- Near rail of the cross guide in a microscope table; it closes a recess in the plate's front edge, flush with edge and underside.
- Datum: x from the plate's middle, y back from its front edge, z up from its underside.
- Recess: x -64.5 to 89, 4.5 deep. In its roof, 2 proud: a key 102 x 6.5 with round ends, centred at (27, 5.8), and a 6.5 boss at (-50, 5.8).
- M2.5 threads in the roof at y 5.8, x -50, -19, 12, 43, 74; a 3 mm dowel at (53.6, 5).
- Race 90 x 4 x 3, its middle at x 7, its face at y 13.5, ball centres at z 0.5.
- The slider starts at y 14.5; the carriage's foot passes below z -3.5.
- Stop pins, 2.5 thick, at (-44.25, 8.5) and (82.25, 8.5), take up to about 160 N when the drive runs onto them.
- Guide preload: 40 N.
- Hands touch the front. 400 a year.

This rail is both a guide and a visible piece of the table's edge, so I mill it from 6061 and black anodise it. It is 152.3 long, 13.5 deep and 4.5 thick, which fills the recess with 0.2 free at the left and 1 at the right.

The balls run only 0.5 above the underside, so the race reaches 1.5 below it. A rib 94 long drops 2.8 there and leaves 1.3 of metal under the race, and the carriage's foot still clears it by 0.7. The race's seat is 3 deep and runs out at both ends in the cutter's radius of 10.

A slot 2 deep fits over the key with 0.1 of play in width and sets the rail's line. The round pocket for the boss has 0.4, so the two don't fight. The dowel, pressed into a hole of 2.98, fixes the rail lengthwise. The stop pins are pressed in too, 3.5 deep.

Hands touch the rail's front, and sharp edges there would scratch them. So the lower front edge and the two upright front corners have a chamfer of 0.3, milled before the rail is anodised. At the very front it widens the gaps at the ends to 0.5 and 1.3. The upper front edge stays square, as it closes against the plate.

The part in build123d (millimetres):

```python
"""X front rail. The strip in the plate's edge, with the top plate's origin."""

from build123d import *

X_RANGE = (-10, 70)
TOP, PLATE_T = 54, 8.5
UNDER = TOP - PLATE_T
SHALLOW = 4.5
GUIDE_GAP = 1
RACE_L = 90
RACE_H = 4
RACE_T = 3
BOND = 0.05  # each race is clamped on the lower flank of its seat while it is bonded; the glue lies above it
GROOVE_R = 10
SCREW_Y, SCREW_Z = 26, 46
SLIDER_MID = -23
SLIDER_W = 23
X_RACE_MID = SLIDER_MID + sum(X_RANGE) / 2
FRONT_RAIL_X = (-64.3, 88)
FRONT_RAIL_W = SCREW_Y - SLIDER_W / 2 - GUIDE_GAP
FRONT_RAIL_EDGE = 0.3  # hands touch the front
RIB_L, RIB_W, RIB_DROP = 94, 4.3, 2.8
KEY_X, KEY_W, KEY_H, KEY_PLAY = (-24, 78), 6.5, 2, 0.1
FRONT_SCREWS, FRONT_SCREW_Y = (-50, -19, 12, 43, 74), 5.8
RAIL_DOWEL = (53.6, 5)
X_STOP_D = 2.5
X_STOP_Y = 8.5
CARRIAGE_X = -11
FOOT_W = 44
X_STOPS = [CARRIAGE_X + end + side * (FOOT_W + X_STOP_D) / 2 for end, side in zip(X_RANGE, (-1, 1))]
CLEAR = {2: 2.4, 2.5: 2.9, 3: 3.4}
PRESS = 0.02  # holes for pressed pins are reamed this much under size
CUT = Mode.SUBTRACT


def block(x, y, z, mode=Mode.ADD):
    """A block between the limits x, y and z."""
    with Locations((sum(x) / 2, sum(y) / 2, sum(z) / 2)):
        Box(abs(x[1] - x[0]), abs(y[1] - y[0]), abs(z[1] - z[0]), mode=mode)


def both(size, middle=0):
    return middle - size / 2, middle + size / 2


def race_seat(ball_z):
    """The heights of the two flanks of a race's seat."""
    return ball_z - RACE_H / 2, ball_z + RACE_H / 2 + BOND


def rail_keys(play):
    """The outline of the plate's key and boss, which give the rail's screws their thread, widened by the play."""
    with BuildSketch() as keys:
        with Locations((sum(KEY_X) / 2, FRONT_SCREW_Y)):
            SlotOverall(KEY_X[1] - KEY_X[0] + 5 * play, KEY_W + play)
        with Locations((FRONT_SCREWS[0], FRONT_SCREW_Y)):
            Circle(KEY_W / 2 + 2 * play)
    return keys.sketch


seat_z = race_seat(SCREW_Z - UNDER)
with BuildPart() as rail:
    block(FRONT_RAIL_X, (0, FRONT_RAIL_W), (0, SHALLOW))
    chamfer(rail.faces().sort_by(Axis.Y)[0].edges().sort_by(Axis.Z)[:-1], FRONT_RAIL_EDGE)  # not the upper edge, which closes against the plate
    block(both(RIB_L, X_RACE_MID), (FRONT_RAIL_W - RIB_W, FRONT_RAIL_W), (-RIB_DROP, 0))
    with BuildSketch(Plane.XY.offset(seat_z[0])), Locations((X_RACE_MID, FRONT_RAIL_W - RACE_T + GROOVE_R)):
        SlotCenterToCenter(RACE_L, 2 * GROOVE_R)
    extrude(amount=RACE_H + BOND, mode=CUT)
    extrude(Plane.XY.offset(SHALLOW) * rail_keys(KEY_PLAY), -KEY_H, mode=CUT)
    with Locations(*[(x, FRONT_SCREW_Y) for x in FRONT_SCREWS]):
        Hole(CLEAR[2.5] / 2)
    with Locations(RAIL_DOWEL):
        Hole((3 - PRESS) / 2)
    with Locations(*[(x, X_STOP_Y) for x in X_STOPS]):
        Hole((X_STOP_D - PRESS) / 2)

result = rail.part
```
